A brush in a small motor is pushed inward with 0.35 N by a torsion spring. The spring's coil needs something to sit on, which is this part; 1,200 a year.

Measure from the face of the laminate plate that it stands on. The plate is 2 mm thick, has a 2 mm hole for the part, and lies against an earthed metal shield. The part is live through the spring, at up to 30 V.

The coil is 2.7 mm inside and about 1.55 mm long. A loose collar, 2.5 mm bore and 1.25 mm long, sits beside it to line it up with the brush. Neither may come off. The side of the brush holder, 3.6 mm high, stands 2.0 mm from the part's axis. In the tightest place a disc spins 4.4 mm above the plate's face. Side load is about 1 N.

Coil and collar together are 2.8 mm long. I give them a 3.3 mm shank, so the coil is free to wind without binding. The shank is 2.4 mm across: the collar slides on with 0.1 mm of play and the coil with 0.3.

A head 3.8 mm across and 0.6 thick keeps both on. Its radius of 1.9 mm clears the holder's side by 0.1 mm, and its top at 3.9 mm clears the spinning disc by 0.5 mm.

The tail is knurled to 2.04 mm and pressed into the 2 mm hole, which saves a nut on the far side. It is 1.5 mm long, so its end stays 0.5 mm short of the earthed shield.

The load is tiny, so free-cutting brass C360 will do. It is turned and knurled from bar and nickel plated.

The part in build123d (millimetres):

```python
"""Spring post."""

from math import hypot
from build123d import *

SOFT_PRESS = 0.04  # interference of the knurled tail in the laminate plate
FINE_EDGE = 0.2
POST_D = 2.4
POST_L = 3.3
POST_HEAD_D = 3.8
POST_HEAD = 0.6
POST_TAIL_D = 2
POST_TAIL = 1.5
POST = ([(POST_TAIL_D + SOFT_PRESS, -POST_TAIL, FINE_EDGE), (POST_TAIL_D + SOFT_PRESS, 0), (POST_D, 0), (POST_D, POST_L), (POST_HEAD_D, POST_L), (POST_HEAD_D, POST_L + POST_HEAD, FINE_EDGE)], [])


def corners(profile):
    """The closed half section of a turned piece as (diameter, z), with its chamfers cut."""
    outside, inside = profile
    loop = [*outside, *(reversed(inside) if inside else [(0, outside[-1][1]), (0, outside[0][1])])]
    points = []
    for k, (d, z, *edge) in enumerate(loop):
        if not edge:
            points.append((d, z))
            continue
        for other_d, other_z, *_ in (loop[k - 1], loop[(k + 1) % len(loop)]):
            share = edge[0] / hypot((other_d - d) / 2, other_z - z)
            points.append((d + (other_d - d) * share, z + (other_z - z) * share))
    return points


def half_section(profile):
    with BuildSketch(Plane.XZ) as section:
        with BuildLine():
            Polyline([(d / 2, z) for d, z in corners(profile)], close=True)
        make_face()
    return section.sketch


profile = POST

with BuildPart() as piece:
    revolve(half_section(profile), Axis.Z)

result = piece.part
```
